Two of these carry a hot, spring-loaded sealing jaw on its swinging arm. Distances are in mm from the jaw's back.

- Jaw: M5 thread, 11 deep, up to 240 °C.
- Arm: 12 thick, its front face 32 away while the jaw is open. The stud slides through a slot 8.5 wide and 6.5 high.
- Motion: as the jaw clamps, the stud slides 4 back through the arm. A spring returns it, and the stud must stop the jaw at 32 again.
- Spring: round the stud, 13 outside, 8.6 bore, between a seat on the stud and the arm. It pushes with 65 N open and 195 N clamped.
- Seat: 10 from the jaw, to be set 1 nearer or 2 farther with spanners, and to stay put when hot.
- Little heat should reach the arm.
- 600 a year.

The stud is guide, spring seat and stop in one, so it is turned in steps from bar. Stainless 304 suits the heat and conducts badly: with 200 K between jaw and arm, a 6 mm stud passes about 15 x 0.0000283 x 200 / 0.028 = 3 W. Carbon steel would pass some three times that.

Next to the jaw an M8 x 1 thread runs for 13 mm. Two thin nuts jammed on it form the spring's seat. They can be moved over the whole range, stay put without plastic inserts, and give a spanner its grip to drive the stud home. The end of this step bears on the jaw round the M5 thread and passes on the 195 N.

From there a plain 6 mm shank runs 30 mm. It has 0.25 above and below in the slot and 1.25 at each side, so the jaw can grow with heat and settle flat.

The outer end has an M5 thread, 9 long, for a washer and an all-metal lock nut, which stop the jaw behind the arm.

The model, in build123d:

```python
"""Jaw stud."""

from math import ceil
from build123d import *

X, Y, Z, ZERO = Vector(1, 0, 0), Vector(0, 1, 0), Vector(0, 0, 1), Vector(0, 0, 0)
PITCH = {3: 0.5, 4: 0.7, 5: 0.8, 6: 1, 8: 1.25, 10: 1.5}
LEAD_IN = 0.5  # chamfer on turned ends and at the mouths of bores
JAW_TRAVEL = 4
STUD_D = 6
STUD_L = 39
STUD_THREADS = (9, 16)
SEAT_M = 8
SEAT_THREAD = 13


def place(at, way=Z, across=None):
    """A frame at a point, its z along way and its x along across."""
    return Location(Plane(at, x_dir=across or (Y if abs(way.X) > 0.99 else X), z_dir=way))


def turned(profile, at=ZERO, way=Z, mode=Mode.ADD):
    """A closed profile of (diameter, height), revolved."""
    with BuildSketch(Plane(place(at, way) * Plane.XZ.location)) as outline:
        Polygon(*[(d / 2, z) for d, z in profile], align=None)
    revolve(outline.sketch, Axis(at, way), mode=mode)


def shaft(steps, z=0, leads=(LEAD_IN, LEAD_IN), mode=Mode.ADD):
    """(diameter, length) steps along z, with a lead-in at each end; cut, they are a bore."""
    flare, profile = -2 if mode == Mode.ADD else 2, []
    for d, length in steps:
        profile += [(d, z), (d, z + length)]
        z += length
    (first_d, low), (last_d, high) = profile[0], profile[-1]
    ends = [(0, low), (first_d + flare * leads[0], low), (first_d, low + leads[0])], [(last_d, high - leads[1]), (last_d + flare * leads[1], high), (0, high)]
    turned(list(dict.fromkeys(ends[0] + profile[1:-1] + ends[1])), mode=mode)


def threaded(m, length, pitch=None):
    """The steps of an outside thread from its tip to its shoulder, where it has a DIN 76 relief."""
    pitch = pitch or PITCH[m]
    relief = max(1.5, ceil(3 * pitch) / 2)
    return [(m, length - relief), (round(m - 1.6 * pitch, 1), relief)]


travel = JAW_TRAVEL
outer = STUD_THREADS[0]

inner = STUD_THREADS[0]
with BuildPart() as stud:
    shaft([*threaded(5, inner), (SEAT_M, SEAT_THREAD), (STUD_D, STUD_L + travel - SEAT_THREAD), *reversed(threaded(5, outer))], -inner)

result = stud.part
```
